Background: a ball launcher pushes a queue of 40.0 to 40.6 mm balls from a feeder well up to a swivelling head. Design the left half of that duct; the right half meets it on the plane x = 0. Distances are f forward of the hopper's axis and z above the table; left and right are those of someone who faces the launcher's front.

- Balls enter forward at z 103. The well widens from a radius of 64 at its floor, z 82, to 65.4 at z 132, about a point 42 right, 12 behind.
- They leave forward at z 265. The head's pipe, 48 across, starts 2 ahead of the pan axis (f 145) and swings 23° each way.
- Right half: screw bosses for 2.9 screws at (f, z) 52, 75.6; 123, 123.2; 127.4, 190; 72.6, 170; 94.8, 280; 122.6, 288.9.
- Base: top at z 8, screws from below 4.2 left, at f 72 and 108.
- The column leaves 50 mm of width.
- A one-way leaf, 8 wide, is screwed on 30 left at f 6, z 103, and dips in between f 18 and 49.
- A servo socket, 3.8 x 10.6 x 20, stands upright at f 84, top at z 314.5, shared by both halves.
- 10,000 a year.

A bore with two bends cannot leave a mould whole, so the duct is split along its middle plane and each half is an open trough of ABS.

The bore is 43 mm, 2.4 over the largest ball. With 2.5 mm walls the duct is 48 mm wide and passes the column with 1 mm to each side. Both bends have a centre-line radius of 45 mm, with a straight riser between them.

The outlet stops 9 mm short of the pan axis. At 23° the head's pipe swings back to 24 sin 23° - 2 cos 23° = 7.5 mm behind the axis, so about 1.5 mm remains. The inlet follows the well's round wall. It is cut upright at a radius of 65.7 mm, which leaves 0.3 mm of play at the well's widest and 1.7 mm at its floor, a gap that a 40 mm ball rolls across.

Six lugs, 3 mm thick with 3.2 mm holes, pass the screws into the other half. A ribbed leg stands on the base. On top, half a mast holds half the servo socket's pocket, so closing the duct traps the socket. A 31 x 9.2 mm window lets the leaf in beside its screw boss.

CAD program (CadQuery, mm):

```python
"""Left duct. x runs to the right as seen from the front, and y backward from the hopper's axis, so f is -y."""

import math
import cadquery as cq

WALL = 2.5
DRAFT = 0.6  # degrees, on deep walls and bosses
SLOPE = math.tan(math.radians(DRAFT))
PLAY = 0.3  # between mouldings
BOSS_D = 6.6
PILOT_D = 2.3
CLEAR_D = 3.2
BORE = 43  # the ball's way from feeder to head
BASE_Z = 8
AXIS_Z = 265  # barrel
TRACK_R, FEED_Y = 42, 12  # the duct leaves the balls' track at a tangent
FEED = (TRACK_R, FEED_Y)
THROAT_R = 65.4
MOUTH_Y = -1
PAN_Y = -145
BEND_R, DUCT_Z, DUCT_GAP = 45, 103, 9
DUCT_R = BORE / 2 + WALL
RISER_Y = PAN_Y + BEND_R
LUG_OFF, LUG_T = DUCT_R + 3.4, 3
LEG_X, LEG_YS, LEG_BOSS = 4.2, (-108, -72), 8
MAST_Y, MAST_W, MAST_T, MAST_FOOT, MAST_TOP, MAST_WAY = -84, 14.8, 8, 238, 316, 8.4  # holds the servo's socket
JR_SOCKET = (3.8, 10.6, 20)
JR_TOP = MAST_TOP - 1.5
PAWL_X = -30
PAWL_Y = -6
PAWL_W = 8
PAWL_WINDOW = (12, 43)


def polar(radius, angle, centre=(0, 0)):
    return centre[0] + radius * math.cos(math.radians(angle)), centre[1] + radius * math.sin(math.radians(angle))


def post(d, place, root, tip):
    """A drafted boss, or the core pin of a hole, along x; d is its diameter at the tip."""
    long = abs(tip - root)
    return cq.Solid.makeCone(d / 2 + long * SLOPE, d / 2, long, cq.Vector(root, *place), cq.Vector(tip - root, 0, 0))


LOW_BEND, TOP_BEND = (RISER_Y + BEND_R, DUCT_Z + BEND_R), (PAN_Y, AXIS_Z - BEND_R)  # centres, as y and z
DUCT_LUGS = [((LOW_BEND[0] + 3, DUCT_Z - LUG_OFF), 90), (polar(BEND_R + LUG_OFF, 200, LOW_BEND), 20), ((RISER_Y - LUG_OFF, 190), 0), ((RISER_Y + LUG_OFF, 170), 180),
             ((MAST_Y - MAST_W / 2 - 3.4, 280), 0), (polar(BEND_R + LUG_OFF, 72, TOP_BEND), 252)]  # place, and the way to the pipe or, for the fifth, to the mast


def duct_pipe(radius):
    path = (
        cq.Workplane("YZ")
        .moveTo(MOUTH_Y + 2, DUCT_Z)
        .lineTo(LOW_BEND[0], DUCT_Z)
        .threePointArc(polar(BEND_R, 225, LOW_BEND), (RISER_Y, LOW_BEND[1]))
        .lineTo(RISER_Y, TOP_BEND[1])
        .threePointArc(polar(BEND_R, 45, TOP_BEND), (PAN_Y, AXIS_Z))
    )
    return cq.Workplane("XZ", origin=(0, MOUTH_Y + 2, DUCT_Z)).circle(radius).sweep(path)


def mast_room():
    """Between the halves of the mast: the lead's channel, and the pocket that traps its socket."""
    thick, wide, long = JR_SOCKET
    deep = thick / 2 + 0.05
    high = MAST_TOP - MAST_FOOT
    return (
        cq.Workplane("YZ")
        .moveTo(MAST_Y, MAST_FOOT + WALL + high / 2)
        .rect(MAST_WAY, high)
        .extrude(-deep)
        .moveTo(MAST_Y, JR_TOP - long / 2)
        .rect(wide + 0.2, long + 0.2)
        .extrude(-deep)
    )


half = duct_pipe(DUCT_R).intersect(cq.Workplane("YZ").rect(1000, 1000).extrude(-100))

for place, way in DUCT_LUGS:
    half = half.union(
        cq.Workplane("YZ")
        .transformed(rotate=(0, 0, way), offset=(*place, 0))
        .circle(BOSS_D / 2)
        .extrude(-LUG_T, taper=DRAFT)
        .moveTo(7.5 / 2, 0)
        .rect(7.5, 3)
        .extrude(-LUG_T, taper=DRAFT)
    )

# leg
half = half.union(
    cq.Workplane("YZ")
    .polyline([(LEG_YS[0] - 4, BASE_Z), (LEG_YS[1] + 4, BASE_Z), (LEG_YS[1] + 4, DUCT_Z), (LEG_YS[0] - 4, DUCT_Z + 6)])
    .close()
    .extrude(-2.2)
)
rib = DUCT_Z - BASE_Z + 4
half = half.union(
    cq.Workplane("YZ")
    .pushPoints([(y, BASE_Z + 1 + rib / 2) for y in (LEG_YS[0] + 9, LEG_YS[1] - 9)])
    .rect(1.8, rib)
    .extrude(-10, taper=DRAFT)
)
for y in LEG_YS:
    half = half.union(
        cq.Workplane("XY", origin=(0, y, BASE_Z))
        .moveTo(0, -BOSS_D / 2 - 0.1)
        .lineTo(-LEG_X, -BOSS_D / 2)
        .threePointArc((-LEG_X - BOSS_D / 2, 0), (-LEG_X, BOSS_D / 2))
        .lineTo(0, BOSS_D / 2 + 0.1)
        .close()
        .moveTo(-LEG_X, 0)
        .circle(PILOT_D / 2)
        .extrude(LEG_BOSS)
    )

mast = (
    cq.Workplane("YZ", origin=(0, MAST_Y, 0))
    .polyline([
        (-MAST_W / 2, MAST_FOOT), (MAST_W / 2, MAST_FOOT), (MAST_W / 2, MAST_TOP - 1),
        (MAST_W / 2 - 1, MAST_TOP), (-MAST_W / 2 + 1, MAST_TOP), (-MAST_W / 2, MAST_TOP - 1),
    ])
    .close()
    .extrude(-MAST_T / 2, taper=DRAFT)
)
half = half.union(mast).cut(mast_room().cut(duct_pipe(DUCT_R)))

# boss and window for the pawl
half = half.union(post(BOSS_D, (PAWL_Y, DUCT_Z), 1 - BORE / 2, PAWL_X))
half = half.cut(post(PILOT_D, (PAWL_Y, DUCT_Z), PAWL_X, 0.6 - DUCT_R))
half = half.cut(
    cq.Workplane("YZ", origin=(2 - BORE / 2, PAWL_Y - sum(PAWL_WINDOW) / 2, DUCT_Z))
    .rect(PAWL_WINDOW[1] - PAWL_WINDOW[0] - 2, PAWL_W + 1.2 - 2)
    .offset2D(1)
    .extrude(-2 * WALL, taper=-1)
)

half = half.cut(duct_pipe(BORE / 2))
for place, _ in DUCT_LUGS:
    half = half.cut(post(CLEAR_D, place, 0, -LUG_T))

# the outlet ends short of the pan axis
outlet_y = PAN_Y + DUCT_GAP
half = half.cut(
    cq.Workplane("XY", origin=(0, 0, TOP_BEND[1] + 10))
    .polyline([(30, PAN_Y - 5), (30, outlet_y + 30 * SLOPE), (0, outlet_y), (-30, outlet_y + 30 * SLOPE), (-30, PAN_Y - 5)])
    .close()
    .extrude(80)
)

# the inlet follows the well
inlet = cq.Workplane("XY", origin=(0, 0, DUCT_Z - DUCT_R - 1))
half = half.cut(inlet.moveTo(*FEED).circle(THROAT_R + PLAY).extrude(2 * DUCT_R + 2))
half = half.cut(
    inlet.polyline([(-30, MOUTH_Y - 0.5), (0, MOUTH_Y), (0, MOUTH_Y + 9), (-30, MOUTH_Y + 9)])
    .close()
    .extrude(2 * DUCT_R + 2)
)

result = half
```
